Setters write tool names along the front of a wooden tool rack and change them when the tools change. This part is the writing surface.

- Seat: a flat, unoiled wooden bevel along the whole front edge, 550 mm long and 11.7 mm wide down its slope, tilted 20 degrees from level.
- A turning knob's rim passes 1 mm behind the bevel's upper edge; stay clear of it.
- Writing height: at least 10 mm.
- Takes marker ink, and wipes clean with alcohol many times.
- Oily fingers and tools touch it daily.
- It should stand out from wood and grey steel.
- It stays on for the life of the rack; 2,000 racks are made a year.

Paper or bare wood would soak up oil and ink, so the strip is a closed plastic film. Rigid red PVC, 0.5 thick, takes marker, wipes clean with alcohol and shows up against wood and grey paint. It is stiff enough to lie smooth over the wood's grain.

At 11 wide it gives the writing height and leaves 0.7 of the slope free, so the lower edge does not overhang where hands and tools would peel it. It runs the full 550, leaving no step along the front. Elastic glue holds it on the bare wood over its whole area, with no holes or clips to interrupt the writing.

The outline is a plain rectangle, cut on a steel-rule die. A laser is ruled out, since PVC gives off corrosive fumes.

CAD program (build123d, mm):

```python
"""Label."""

from build123d import *

LENGTH = 550
LABEL_W, LABEL_T = 11, 0.5

with BuildPart() as label:
    with BuildSketch():
        Rectangle(LENGTH, LABEL_W)
    extrude(amount=LABEL_T)

result = label.part
```
